The rod of a small hydraulic cylinder leaves through this piece, which also stops the piston at the end of its stroke. Datum: the plane where the cylinder block meets the two housing covers; depths run into the block.

- Rod: 15.9 mm, chromed, sliding at 50 mm/s.
- Block: recess 55.3 diameter x 4.2 deep, then a 52 mm seat to depth 14, then a 50 mm bore.
- The covers stand in front of the datum plane, with 42 mm clear between them.
- The piston must stop at depth 13.5; at 50 bar it lands with 9.8 kN.
- Oil at up to 50 bar behind it, coolant in front; no leak past the rod or the seat.
- It must come out without special tools. 200 a year.

Sealing, guiding and stopping all happen round one axis, so this is a single turned piece. Phosphor bronze runs well against a chromed rod, so it needs no separate bush.

A flange of 55 x 4 mm is trapped between block and covers. Oil pressure and the piston's landing both push it onto the covers, so it needs no screws. A 41.9 mm spigot, 2.5 long, centres it between them.

The body is 51.95 mm in the 52 mm seat. A nose 28 mm across reaches depth 13.5 and takes the piston: 9,817 N on about 390 mm² is 25 MPa.

Two O-rings seal it. The rod's 2.5 mm cord has 2.1 mm of room, a 16% squeeze that suits a moving seal. The seat's 2 mm cord has 1.5 mm, or 25%, because nothing moves there. The edges they pass are chamfered.

The model, in CadQuery:

```python
"""Gland. Z points along the rod; the flange's front, which bears on both covers, is z = 0."""

import cadquery as cq

LEAD_IN = 0.5
RAIL_T = 42
ROD_D = 16
SEAT_D = 52
FLANGE_D = 55
FLANGE_T = 4
SPIGOT_L = 2.5
GLAND_L, GLAND_NOSE_D, GLAND_NOSE_L, GLAND_FIT = 11.5, 28, 2, 0.05
PISTON_FIT = 0.1
ROD_SEAL = (16, 2.5, 20.1, 3.3, -7)
GLAND_SEAL = (48, 2, 49, 2.7, -8)


def ring_groove(groove_d, open_d, width, z):
    return (
        cq.Workplane("XY", origin=(0, 0, z))
        .circle(max(groove_d, open_d) / 2)
        .circle(min(groove_d, open_d) / 2)
        .extrude(width / 2, both=True)
    )


def seal_groove(seal, open_d):
    _, _, groove_d, width, z = seal
    return ring_groove(groove_d, open_d, width, z)


body_d, end = SEAT_D - GLAND_FIT, -GLAND_L - GLAND_NOSE_L

flange = cq.Workplane("XY").circle(FLANGE_D / 2).extrude(-FLANGE_T)
body = cq.Workplane("XY").circle(body_d / 2).extrude(-GLAND_L).faces("<Z").edges().chamfer(LEAD_IN)
nose = cq.Workplane("XY").circle(GLAND_NOSE_D / 2).extrude(end)
# pilot between the covers
pilot = (
    cq.Workplane("XY")
    .circle((RAIL_T - PISTON_FIT) / 2)
    .extrude(SPIGOT_L)
    .faces(">Z")
    .edges()
    .chamfer(LEAD_IN)
)
bore = cq.Workplane("XY", origin=(0, 0, end)).circle(ROD_D / 2).extrude(SPIGOT_L - end)

gland = (
    flange.union(body)
    .union(nose)
    .union(pilot)
    .cut(bore)
    .faces("<Z or >Z")
    .edges(cq.selectors.RadiusNthSelector(0))
    .chamfer(LEAD_IN)
    .cut(seal_groove(GLAND_SEAL, SEAT_D))
    .cut(seal_groove(ROD_SEAL, ROD_D))
)

result = gland
```
